Design the pin that joins a drive rod to a fork on a robot arm; each arm has two such joints, so 2,400 pins a year.

Datum is the middle of the rod's eye:
- Spherical bearing, 40 mm bore, 23 wide, centred there; its inner ring is to be a press fit.
- On each side a lip seal and a guide ring for a 50 mm shaft, between 14 and 28 mm.
- The fork's cheeks reach from 28.3 to 70 mm on each side. The near one is bored to 50 mm and opened to 60 for its outer 20 mm.
- A sleeve fills the far cheek. It has a 40 mm bore from 11.5 to 50 mm, and a clearance hole for M12 in its end.
- An M6 locking screw stands in the near cheek, 36 mm from the pin's axis. Its 18 mm washer lies in a counterbore 20 mm wide and 4 mm deep.

The rod's force reaches 47 kN and reverses. The pin goes in from the near side, must not turn or creep out, stays within the fork's faces, and has to come out again in the field.

Insertion from one side means that diameters fall toward the far end: a 60 mm head, a 50 mm land, a 40.02 mm seat for the press fit, and a 39.96 mm stub that slides into the sleeve. The step from 50 to 40 mm is the inner ring's shoulder. The sleeve presses from the other side, drawn up by an M12 screw in the stub's end.

The pin is 118 mm long. It stops 2 mm short of the sleeve's floor, so the screw clamps the ring. With supports taken 39 mm either side, bending is 47 / 4 × (78 − 11.5) = 780 N m. In 40 mm that is 124 MPa, a moderate stress for 42CrMo4. It is turned, and land, seat and stub are ground, the land without spiral marks, as a seal's lip runs on it.

The root of the ring's shoulder has a radius of 0.8 mm, which the ring's 1.1 mm corner clears. A grinding wheel can't form a sharp corner, and 47 / 2 × (39 − 11.5) = 646 N m, or 103 MPa, reverses there.

A recess 4 mm deep in the head's rim takes the washer of a screw in the fork. That stops both turning and creeping. The M16 thread in the head is for a puller.

CAD program (build123d, mm):

```python
"""Fork pin. z = 0 is the head's outer face, 70 mm from the middle of the rod's eye, and the pin points to -z."""

from typing import NamedTuple
from build123d import *

class Facing(NamedTuple):
    """Round machined faces, d across, that look along way; high is the most metal that stands over them."""
    at: list
    way: tuple
    d: float
    inner: float = 0
    high: float = 4


class Seat(NamedTuple):
    """A stepped bore with a lead-in: steps are (diameter, depth), the last tapped if there is a pitch; groove is (diameter, floor's depth, width)."""
    at: tuple
    way: tuple
    steps: list
    cored: float = 0
    pitch: float = 0
    groove: tuple = ()


class LineBore(NamedTuple):
    """Seats of one diameter in two walls, which one pass of the boring bar finishes. Each wall is (from, to) along way from at;
    grooves are (diameter, from, to) for circlips, and faces (diameter, from, to) the stock that a T-slot cutter takes between the walls."""
    at: tuple
    way: tuple
    d: float
    walls: list
    cored: float
    grooves: list = []
    faces: list = []


class Drilling(NamedTuple):
    """Holes d across. With tap, the thread's length, d is the thread; sink is a counterbore (diameter, depth)."""
    at: list
    way: tuple
    d: float
    depth: float
    tap: float = 0
    sink: tuple = ()
    pitch: float = 0
    ream: bool = False
    point: float = 0


LEAD_IN = 0.8
PITCH = {3: 0.5, 4: 0.7, 5: 0.8, 6: 1, 8: 1.25, 10: 1.5, 12: 1.75, 16: 2, 20: 2.5}
SLIP = 0.04
FORE = (1, 0, 0)
LEFT = (0, 1, 0)
UP = (0, 0, 1)
DOWN = (0, 0, -1)
FORK_FACE = 70
PIN_HEAD, PIN_LAND, PIN_SEAT, PIN_HEAD_LONG, PIN_BEARING = 60, 50, 40, 20, 23
LOCK_R = 36
LOCK_DEEP = 4
FORK_PIN = [(PIN_SEAT - SLIP, 22 - 2 * FORK_FACE, -PIN_BEARING / 2 - FORK_FACE), (PIN_SEAT + 0.02, -PIN_BEARING / 2 - FORK_FACE, PIN_BEARING / 2 - FORK_FACE),
            (PIN_LAND - SLIP, PIN_BEARING / 2 - FORK_FACE, -PIN_HEAD_LONG), (PIN_HEAD - SLIP, -PIN_HEAD_LONG, 0)]
CHAMFER = 1
SHOULDER_ROOT = 0.8  # radius at the root of the bearing's shoulder; the ring's corner is 1.1


def tapped(at, way, d, long):
    return Drilling(at, way, d, long + 3 * PITCH[d], tap=long)


FORK_PIN_CUTS = {
    "puller": tapped([(0, 0, 0)], UP, 16, 20),
    "sleeve": tapped([(0, 0, FORK_PIN[0][1])], DOWN, 12, 35),
    "lock": Facing([(LOCK_R, 0, -LOCK_DEEP)], UP, 20),
}


def turned(profile, at=(0, 0, 0), way=UP):
    """A profile of (radius, height), or (radius, height, corner radius), revolved about way."""
    with BuildPart() as body:
        revolve(section(profile), Axis.Z)
    return body.part if (at, way) == ((0, 0, 0), UP) else body.part.moved(toward(at, way))


def section(profile):
    face = Face(Wire.make_polygon([(r, 0, z) for r, z, *_ in profile]))
    for r, z, corner in [p for p in profile if len(p) == 3]:
        face = face.fillet_2d(corner, [face.vertices().sort_by_distance((r, 0, z))[0]])
    return face


def toward(at, way, across=None):
    """A place whose z is way; its x is forward, up or to the left unless given."""
    return Plane(origin=at, x_dir=across or (FORE if not way[0] else LEFT if way[2] else UP), z_dir=way).location


def cutter(cut):
    """What a facing, seat or drilling takes away, about the z axis."""
    if isinstance(cut, Facing):
        return turned([(cut.inner / 2, 0), (cut.d / 2, 0), (cut.d / 2, cut.high), (cut.inner / 2, cut.high)])
    if isinstance(cut, LineBore):
        r, low, high = cut.d / 2, min(cut.walls)[0], max(cut.walls)[1]
        bore = turned([(0, low), (r + LEAD_IN, low), (r, low + LEAD_IN), (r, high - LEAD_IN), (r + LEAD_IN, high), (0, high)])
        return bore + [rod(*span) for span in cut.grooves + cut.faces]
    if isinstance(cut, Seat):
        steps, mouth = list(cut.steps), cut.steps[0][0] / 2
        if cut.pitch:
            d, depth = steps.pop()
            steps += [(d, depth - 4 * cut.pitch), (d - cut.pitch, depth)]
        if cut.groove:
            d, depth, wide = cut.groove
            steps = [(2 * mouth, depth - wide), (d, depth)] + steps
        profile, top = [(0, 0), (mouth + LEAD_IN, 0)], LEAD_IN
    else:
        drill = cut.d - (cut.pitch or PITCH[cut.d]) if cut.tap else cut.d
        steps = [cut.sink] * bool(cut.sink) + [(cut.d, cut.tap)] * bool(cut.tap) + [(drill, cut.depth)]
        profile, top = [(0, 0)], 0
    for d, depth in steps:
        profile += [(d / 2, -top), (d / 2, -depth)]
        top = depth
    return turned((profile + [(0, -top - (cut.point if isinstance(cut, Drilling) else 0))])[::-1])


def machine(cuts):
    """Takes the cuts from the part that is being built."""
    tools = [(cutter(cut), cut) for cut in cuts.values()]
    add([toward(at, cut.way) * tool for tool, cut in tools for at in ([cut.at] if isinstance(cut, (Seat, LineBore)) else cut.at)], mode=Mode.SUBTRACT)


def shaft_profile(steps):
    """Half the section of a stepped shaft, each shoulder and end chamfered."""
    profile = [(0, steps[0][1])]
    for k, (d, start, end) in enumerate(steps):
        before, after = steps[k - 1][0] if k else 0, steps[k + 1][0] if k + 1 < len(steps) else 0
        profile += [(d / 2 - CHAMFER, start), (d / 2, start + CHAMFER)] if before < d - CHAMFER else [(d / 2, start)]
        profile += [(d / 2, end - CHAMFER), (d / 2 - CHAMFER, end)] if after < d - CHAMFER else [(d / 2, end)]
    return profile + [(0, steps[-1][2])]


def rod(d, start, end, x=0, y=0):
    return Solid.make_cylinder(d / 2, end - start, Plane((x, y, start)))


profile = shaft_profile(FORK_PIN)
cuts = FORK_PIN_CUTS

with BuildPart() as piece:
    with BuildSketch(Plane.XZ):
        Polygon(*profile, align=None)
    revolve(axis=Axis.Z)
    shoulder = FORK_PIN[1][2]
    fillet(piece.edges().filter_by(GeomType.CIRCLE).filter_by_position(Axis.Z, shoulder - 0.01, shoulder + 0.01).sort_by(SortBy.RADIUS)[0], SHOULDER_ROOT)
    machine(cuts)

result = piece.part
```
